A user with wet hands opens and shuts a garden valve with this part, giving up to 4 N m in either direction. It sits on a shoulder of the 8 mm stem and is driven by a 6 mm square that rises 6.5 mm from the shoulder. A No. 10-32 nut, 9.5 mm across flats and 3.2 mm thick, holds it down; the stem's thread runs from 7.8 to 12.8 mm above the shoulder, and a socket must reach the nut. A packing nut ends 10.4 mm below the shoulder and needs a spanner now and then. Nothing may lie more than 35 mm from the stem's axis or 25 mm above the shoulder. It stays outdoors, should be light, and is needed 50,000 times a year by a shop with a foundry.

Grip and low cost suggest a sand casting, so I use iron with a powder coat.

Over its ribs the wheel is 55 mm across, so 4 N m needs 73 N on each side. A solid disc of that size and 12 mm thick would weigh about 205 g. I make it a shell instead, with eight arched ribs between a low rim and a sunken cup, and open windows between them. The rim is slightly hollow between the ribs, which gives fingers a hold. The ribs have 7 degrees of draft and the edges are well rounded, for the mould and the hand.

The hub is 14 mm across with a broached 6.1 mm square hole, 0.05 mm a side over the stem. It is 8.1 mm tall, so the nut bears on the hub and not on the end of the square. The cup's floor is 19 mm across, which gives a socket room and keeps the nut below the ribs. The square hole must be plugged while the wheel is coated, because powder 0.06 to 0.1 mm thick on each face would fill the 0.05 mm gap and keep the wheel off the stem.

The model, in FreeCAD:

```python
"""Handwheel; z = 0 is the underside of its rim, 3 mm above the stem's shoulder, on which the hub sits."""

from math import cos, radians, sin, tan

import FreeCAD as App
import Part
from FreeCAD import Vector

RIBS = 8
CROWN = [(27.5, 0, 2.6), (27.2, 3, 2.6), (26.1, 6, 2.4), (24.2, 8.8, 1.9), (21.4, 11, 1.1), (18.2, 12.1, 0.4), (15, 12.2, 0), (12.7, 11, 0), (11.6, 8.2, 0), (9.5, 5.1, 0)]
ARCH = [(23.6, 0, 2.6), (23.2, 2.6, 2.6), (22.2, 5.2, 2.2), (20.4, 7.3, 1.4), (18, 8.1, 0.6), (15.7, 6.8, 0), (13.6, 3.9, 0), (11, 0.8, 0)]
FLOOR_Z, CUP_Z = CROWN[-1][1], ARCH[-1][1]
RIM_H, RIM_EDGE, LIP_R, LIP_Z = 4.4, 1.3, 15.3, 8.9
RIB_W, RIB_FLARE, RIB_DRAFT, RIB_EDGE, ARCH_EDGE = 5, 2, 7, 1.7, 1
HUB_D, HUB_Z, HUB_HOLE = 14, -3, 6.1

ORIGIN, AXIS = Vector(0, 0, 0), Vector(0, 0, 1)


def outline(points, radii):
    """A half section of (radius, height) points; radii rounds the corners that it lists by number."""
    corners = [Vector(r, 0, z) for r, z in points]
    edges, last = [], corners[-1]
    for k, corner in enumerate(corners):
        if k not in radii:
            edges.append(Part.LineSegment(last, corner).toShape())
            last = corner
            continue
        before = (corners[k - 1] - corner).normalize()
        after = (corners[k + 1] - corner).normalize()
        half = before.getAngle(after) / 2
        setback = radii[k] / tan(half)
        start, end = corner + before * setback, corner + after * setback
        middle = corner + (before + after).normalize() * (radii[k] / sin(half) - radii[k])
        edges.append(Part.LineSegment(last, start).toShape())
        edges.append(Part.Arc(start, middle, end).toShape())
        last = end
    return Part.Face(Part.Wire(edges))


def wheel_skin(rows):
    """A solid through eight-cornered rings, laid at even steps along the rows."""
    curve, rings = Part.BSplineCurve(), []
    curve.interpolate([Vector(*row) for row in rows])
    path = curve.toShape()
    for step in range(17):
        radius, z, hollow = path.valueAt(path.getParameterByLength(path.Length * step / 16))
        points = []
        for k in range(4 * RIBS):
            x, angle = -radius + hollow * (0, 0.66, 1, 0.66)[k % 4], radians(90 * k / RIBS)
            points.append(Vector(x * cos(angle), x * sin(angle), z))
        ring = Part.BSplineCurve()
        ring.interpolate(Points=points, PeriodicFlag=True, Parameters=[float(k) for k in range(4 * RIBS + 1)])
        rings.append(Part.Wire([ring.toShape()]))
    return Part.makeLoft(rings, True, False, False, 8)


def wheel_gap():
    """The gap between two ribs: down to the cup's lip inside, and to the rim outside."""
    inner, outer, top = CROWN[-1][0] + 1, CROWN[0][0] + 3, LIP_Z + 6
    section = outline([(inner, LIP_Z), (LIP_R, LIP_Z), (LIP_R + 0.4, RIM_H), (outer, RIM_H), (outer, top), (inner, top)], {1: 1.4, 2: 1.6})
    gap = section.revolve(ORIGIN, AXIS, 360 / RIBS)
    for side, angle in ((1, 0), (-1, 360 / RIBS)):
        normal = Vector(-tan(radians(RIB_FLARE)), side, tan(radians(RIB_DRAFT)))
        beside = Part.makeBox(4 * outer, 4 * outer, 2 * outer, Vector(-2 * outer, -2 * outer, 0))
        beside.Placement = App.Placement(Vector(LIP_R, side * RIB_W / 2, LIP_Z), App.Rotation(AXIS, normal))
        gap = gap.common(beside.rotated(ORIGIN, AXIS, angle))
    flanks = [f for f in gap.Faces if isinstance(f.Surface, Part.Plane) and abs(f.normalAt(0, 0).z) < 0.5]
    return gap.makeFillet(1.3, [e for f in flanks for e in f.Edges if e.CenterOfMass.z < LIP_Z + 0.1])


def wheel_sector():
    """One eighth of the wheel, from the middle of a rib to the middle of the next."""
    reach = CROWN[0][0] + 3
    sector = (
        Part.makeCylinder(reach, reach + 1, Vector(0, 0, -1), AXIS, 360 / RIBS)
        .common(wheel_skin(CROWN).cut(wheel_skin(ARCH)))
        .cut(wheel_gap())
    )
    for skin, radius in ((-1, RIB_EDGE), (0, ARCH_EDGE)):  # round the window's edge above, then below
        windows = [w for f in sector.Faces for w in f.Wires if not w.isSame(f.OuterWire)]
        windows.sort(key=lambda w: w.Length)
        sector = sector.makeFillet(radius, windows[skin].Edges)
    underside = min(sector.Faces, key=lambda f: f.CenterOfMass.z)
    rim = sorted(underside.Edges, key=lambda e: e.Length)[-2:]
    return sector.makeFillet(RIM_EDGE, rim)


def wheel_casting():
    """Eight sectors closed into one skin, and the hub under the cup."""
    hub = HUB_D / 2
    skin = Part.makeCompound([
        f for f in wheel_sector().Faces
        if not isinstance(f.Surface, Part.Plane) or abs(f.normalAt(0, 0).z) > 0.01
    ])
    shell = Part.makeCompound([f for k in range(RIBS) for f in skin.rotated(ORIGIN, AXIS, 360 * k / RIBS).Faces])
    shell.sewShape(1e-5)
    section = outline([(0, HUB_Z), (hub, HUB_Z), (hub + 0.5, CUP_Z), (hub + 2.5, CUP_Z), (hub, CUP_Z + 1), (0, CUP_Z + 1)], {1: 1, 2: 1.5})
    return Part.makeSolid(shell).fuse(section.revolve(ORIGIN, AXIS, 360)).removeSplitter()


hole = Part.makeBox(HUB_HOLE, HUB_HOLE, FLOOR_Z - HUB_Z, Vector(-HUB_HOLE / 2, -HUB_HOLE / 2, HUB_Z))

result = wheel_casting().cut(hole)
Part.show(result)
```
